- Swinging arm of a robot vacuum's left wheel: it holds motor, gears and axle in line.
- Datum: axle centre on the arm's inner face; x rearward, y up, z outward, mm.
- Motor: 24.4 across, face at z = 0, centre (−52.7, 4.6), two M3 holes 17 apart.
- Gears turn on 2 mm steel pins at (−39.7, 3.5), (−26.8, 2.3) and (−13.8, 1.2). A lid closes them in at z = 14.5, holds the pins' far ends and is fixed by four 2.2 mm thread-forming screws.
- The 4 mm axle runs in two 684 bearings, 9 across and 4 wide. The tyre spans z −17.5 to −0.5; its hub is hollow, 13.6 across, to z = −15.5, but for an 8 mm boss in the middle that meets the bearing's inner ring at −11.5.
- The arm turns 28° on a 3 mm pin at (−50.5, −15), between ears at z = −24.8 and 1.9.
- Peak 0.4 N m at the axle, through a gear of 20 mm pitch diameter at z 10 to 14.2.
- Hair and dust; 150,000 yearly.

The case has to hold gear centres under load. The last gear pushes with about 42 N, 12.5 mm outside the nearer bearing, which puts about 100 N on that seat. Glass-filled nylon is stiff enough for this at a 1.6 mm wall, and injection moulding forms nearly every seat in one shot.

A 12.8 mm collar, 11.5 mm long, reaches into the hollow hub and holds a bearing at each end. Their middles are 9.1 mm apart, and the tyre's middle falls between them. The narrow gap round the collar also keeps hair from the axle.

The gear pins are pressed into blind 1.98 mm holes.

The pivot sleeve is 26.2 mm long, which steadies the arm. A moulded core that long needs taper, so the bore is moulded small and drilled to 3.1 mm. A cradle under the motor ties the sleeve to the case.

The part in build123d (millimetres):

```python
"""Left gear case."""

import functools
import math
from build123d import *

DRAFT = 1
THIN_BLEND = 0.8
SMALL, LARGE = 2.2, 2.9  # thread-forming screws
PILOT = {SMALL: 1.7, LARGE: 2.3}
AXLE = (4, 33)
ARM_X, ARM_WIDTH, ARM_R, ARM_WALL, ARM_RISE = 112.5, 16, 14.8, 1.6, 5
ARM_PIVOT = (-46.5, 18)
PIVOT_EARS = ((83, 87.7), (114.4, 119))
WHEEL_STAGES = [(14, 38, 0.5), (14, 38, 0.5), (14, 38, 0.5), (10, 27, 0.75)]  # pinion, wheel, module
WHEEL_LAYERS = (1.9, 4.6, 7.3, 10)
WHEEL_MOTOR = (24.4, 30.8, 2, 3, 17)  # 370 size: can, length, shaft, thread, hole spacing
COLLAR = 11.5
PIVOT_BORE = 3.1
PIN_GATE = (2.75, 1.1)
GATE_RELIEF = 0.4
THRUST_D = 3.6
GEAR_PIN_Z = 0.7
GEAR_RECESS = 1.5


def polar(r, bearing):
    return r * math.sin(math.radians(bearing)), -r * math.cos(math.radians(bearing))


def facing_up(face):
    return -face if face.normal_at().Z < 0 else face


def outline(*corners):
    """A polygon; a corner's third number rounds it."""
    edges, ends = [], []
    for before, corner, after in zip(corners[-1:] + corners, corners, corners[1:] + corners[:1]):
        p, r = Vector(*corner[:2]), corner[2] if len(corner) > 2 else 0
        a, b = (Vector(*before[:2]) - p).normalized(), (Vector(*after[:2]) - p).normalized()
        half = math.radians(a.get_angle(b)) / 2
        ends.append((p + a * (r / math.tan(half)), p + b * (r / math.tan(half))))
        if r:
            edges.append(Edge.make_three_point_arc(ends[-1][0], p + (a + b).normalized() * (r / math.sin(half) - r), ends[-1][1]))
    edges += [Edge.make_line(p[1], q[0]) for p, q in zip(ends, ends[1:] + ends[:1]) if (p[1] - q[0]).length > 1e-6]
    return facing_up(Face(Wire(edges)))


def rect(x0, x1, y0, y1, r=0):
    return outline((x0, y0, r), (x1, y0, r), (x1, y1, r), (x0, y1, r))


def disc(d, x=0, y=0):
    return Face(Wire.make_circle(d / 2, Plane((x, y, 0))))


def discs(d, points):
    return [disc(d, *p[:2]) for p in points]


def band(*circles):
    """The outline that a belt takes round circles (x, y, r), given anticlockwise."""
    runs = []
    for (x0, y0, r0), (x1, y1, r1) in zip(circles, circles[1:] + circles[:1]):
        a = math.atan2(y1 - y0, x1 - x0) - math.acos((r0 - r1) / math.hypot(x1 - x0, y1 - y0))
        runs.append((a, Vector(x0 + r0 * math.cos(a), y0 + r0 * math.sin(a)), Vector(x1 + r1 * math.cos(a), y1 + r1 * math.sin(a))))
    edges = []
    for (x, y, r), (a, _, p), (b, q, end) in zip(circles, runs[-1:] + runs, runs):
        middle = a + (b - a) % math.tau / 2
        edges += [Edge.make_three_point_arc(p, (x + r * math.cos(middle), y + r * math.sin(middle)), q)] if r else []
        edges.append(Edge.make_line(q, end))
    return facing_up(Face(Wire(edges)))


def slot(a, b, d):
    return band((*a, d / 2), (*b, d / 2))


def sector(r0, r1, a0, a1):
    arcs = [Edge.make_three_point_arc(*(polar(r, a) for a in (a0, (a0 + a1) / 2, a1))) for r in (r0, r1) if r]
    return facing_up(Face(Wire(arcs + [Edge.make_line(polar(r0, a), polar(r1, a)) for a in (a0, a1)])))


def flat(shapes):
    return [s for item in shapes for s in flat(item)] if isinstance(shapes, (list, tuple)) else [shapes]


def train(output, rise, stages):
    """Centre and turn of each gear, from the motor's pinion to the output; the motor lies ahead of the output and above it."""
    reach = sum((pinion + wheel) * module / 2 for pinion, wheel, module in stages)
    gears, turn = [], 0
    for pinion, wheel, module in [*stages, (0, 1, 0)]:
        gears.append((output[0] - reach * math.cos(math.radians(rise)), output[1] + reach * math.sin(math.radians(rise)), turn - rise))
        reach, turn = reach - (pinion + wheel) * module / 2, 180 + 180 / wheel - turn * pinion / wheel
    return gears


def beside(point, rise, along, across):
    """A point so far along a gear train and so far above it."""
    c, s = math.cos(math.radians(rise)), math.sin(math.radians(rise))
    return point[0] + along * c + across * s, point[1] - along * s + across * c


def drawn(sketch, z0, z1, draft=DRAFT, edge=0):
    """A sketch extruded from z0 to z1; it narrows on its way by the draft, and its far edge is rounded by edge."""
    solids = []
    for face in (f for shape in flat(sketch) for f in shape.faces()):
        solid = Solid.extrude(Pos(0, 0, z0) * face, (0, 0, z1 - z0))
        if draft:
            solid = solid.draft([f for f in solid.faces() if abs(f.normal_at().Z) < 0.5], Plane((0, 0, z0), z_dir=(0, 0, z1 - z0)), draft)
        if edge:
            solid = solid.fillet(edge, solid.edges().filter_by_position(Axis.Z, z1 - 1e-3, z1 + 1e-3))
        solids.append(solid)
    return solids[0] if len(solids) == 1 else solids


def turned(*profile, arc=(180, 540), at=(0, 0)):
    """A profile in radius and height, revolved between two bearings."""
    section = Rot(0, 0, arc[0] - 90) * (Plane.XZ * (profile[0] if len(profile) == 1 else outline(*profile)))
    return Pos(*at) * Solid.revolve(section, arc[1] - arc[0], Axis.Z)


def pad(sketch, z0, z1, draft=DRAFT):
    add(drawn(sketch, z0, z1, draft))


def pocket(sketch, z0, z1, draft=DRAFT, edge=0):
    add(drawn(sketch, z0, z1, draft, edge), mode=Mode.SUBTRACT)


def cut(*solids):
    add(flat(solids), mode=Mode.SUBTRACT)


def blend(piece, radius, x=None, y=None, z=None, least=0):
    """Rounds the piece's sharp inside corners: all, or those within the bounds (from, to) or at the height given, and longer than least."""
    bounds = [(-math.inf, math.inf) if b is None else b if isinstance(b, tuple) else (b, b) for b in (x, y, z)]
    meeting = {}
    for face in piece.faces():
        for edge in face.edges():
            meeting.setdefault(edge, []).append(face)
    within = lambda edge: all(low - 0.01 < v < high + 0.01 for t in (0, 0.5, 1) for v, (low, high) in zip(edge @ t, bounds))
    hollow = lambda edge, a, b: a.normal_at(edge @ 0.5).cross(b.normal_at(edge @ 0.5)).dot(edge % 0.5) < -0.5
    fillet([edge for edge, faces in meeting.items() if len(faces) == 2 and edge.length > least and within(edge) and hollow(edge, *faces)], radius)


def pilots(points, size, z0, z1):
    """Cored holes for thread-forming screws, with a lead-in at z0."""
    r, way = PILOT[size] / 2, math.copysign(1, z1 - z0)
    tip = [(r, z0 + 7 * way), (r - 0.1, z1)] if abs(z1 - z0) > 8 else [(r, z1)]
    return [turned((0, z0), (r + 0.3, z0), (r, z0 + 0.3 * way), *tip, (0, z1), at=p[:2]) for p in points]


def thrust_boss(d, z0, z1, at):
    """A gear runs against its narrow tip."""
    return turned((0, z0), (d / 2, z0), (d / 2 - 0.1, z1 - 0.8), (THRUST_D / 2 + 0.1, z1 - 0.5), (THRUST_D / 2, z1), (0, z1), at=at)


WHEEL_TRAIN = train((0, 0), ARM_RISE, WHEEL_STAGES)
WHEEL_MOTOR_SCREWS = [beside(WHEEL_TRAIN[0], ARM_RISE, 0, side * WHEEL_MOTOR[4] / 2) for side in (1, -1)]
ARM_SCREWS = [beside(WHEEL_TRAIN[0], ARM_RISE, along, across) for along, across in ((19.5, -12), (19.5, 12), (45.5, -12), (45.5, 12))]
ARM_HINGE, LID_Z = (ARM_PIVOT[0] - AXLE[0], ARM_PIVOT[1] - AXLE[1]), ARM_WIDTH - 1.5


def arm_outline(by=0):
    return band((*WHEEL_TRAIN[0][:2], ARM_R + by), (0, 0, ARM_R + by))


def arm_profile():
    """The arm, with the ridge under its hub."""
    return arm_outline() + slot((-4.5, 1 - ARM_R), (-4.5, 0.5 - ARM_R), 3)


@functools.cache
def gear_case_blank(side):
    motor, pins = WHEEL_TRAIN[0][:2], WHEEL_TRAIN[1:4]
    with BuildPart() as case:
        pad(arm_profile(), 0, LID_Z, 0.6)
        pad(band((*motor, 12), (*ARM_HINGE, 3.4)), 0, ARM_WALL, 0)
        pocket(arm_outline(-ARM_WALL).cut(*discs(4.6, ARM_SCREWS)), LID_Z, ARM_WALL, 0.6)
        blend(case, THIN_BLEND, z=(ARM_WALL, LID_Z))
        # A relief under the first gear's gate, and the bosses of the pins
        pocket(disc(2 * sum(PIN_GATE), *pins[0][:2]), ARM_WALL, ARM_WALL - GATE_RELIEF)
        add([drawn(disc(4, x, y), 1, z + GEAR_RECESS - 0.15) for (x, y, _), z in zip(pins[:2], WHEEL_LAYERS)])
        add(thrust_boss(5, 1, WHEEL_LAYERS[2] - 0.15, pins[2][:2]))
        # Bearing collar and pivot sleeve
        pad(disc(12.8), 0, -COLLAR)
        blend(case, THIN_BLEND, z=0)
        pad(disc(6.8, *ARM_HINGE), 0, PIVOT_EARS[0][1] + 0.2 - ARM_X, 0.6)
        # A cradle under the motor ties the sleeve to the case's wall
        pad(Pos(*motor) * sector(WHEEL_MOTOR[0] / 2 + 0.2, ARM_R - 0.1, -44, 56), 0, -20, 0.6)
        pad(rect(ARM_HINGE[0] - 1.7, ARM_HINGE[0] + 1.3, ARM_HINGE[1] + 2, ARM_HINGE[1] + 6), 0, -19, 0.6)
        cut(turned((0, -COLLAR), (4.8, -COLLAR), (4.48, 0.3 - COLLAR), (4.48, 4 - COLLAR), (3.9, 4 - COLLAR), (3.8, ARM_WALL - 4), (4.48, ARM_WALL - 4), (4.48, ARM_WALL - 0.3), (4.8, ARM_WALL), (0, ARM_WALL)))
        pocket(disc(2.9, *ARM_HINGE), ARM_WALL, -30, 0.6)
        pocket([disc(6.5, *motor), *discs(3.2, WHEEL_MOTOR_SCREWS)], -30, ARM_WALL, 0)
        pocket(discs(1.98, pins), GEAR_PIN_Z, LID_Z, 0)
        cut(pilots(ARM_SCREWS, SMALL, LID_Z, 5))
        if side < 0:
            mirror(about=Plane.XY, mode=Mode.REPLACE)
    return case.part


side = 1

with BuildPart() as case:
    add(gear_case_blank(side))
    pocket(disc(PIVOT_BORE, *ARM_HINGE), -30, 30, 0)

result = case.part
```
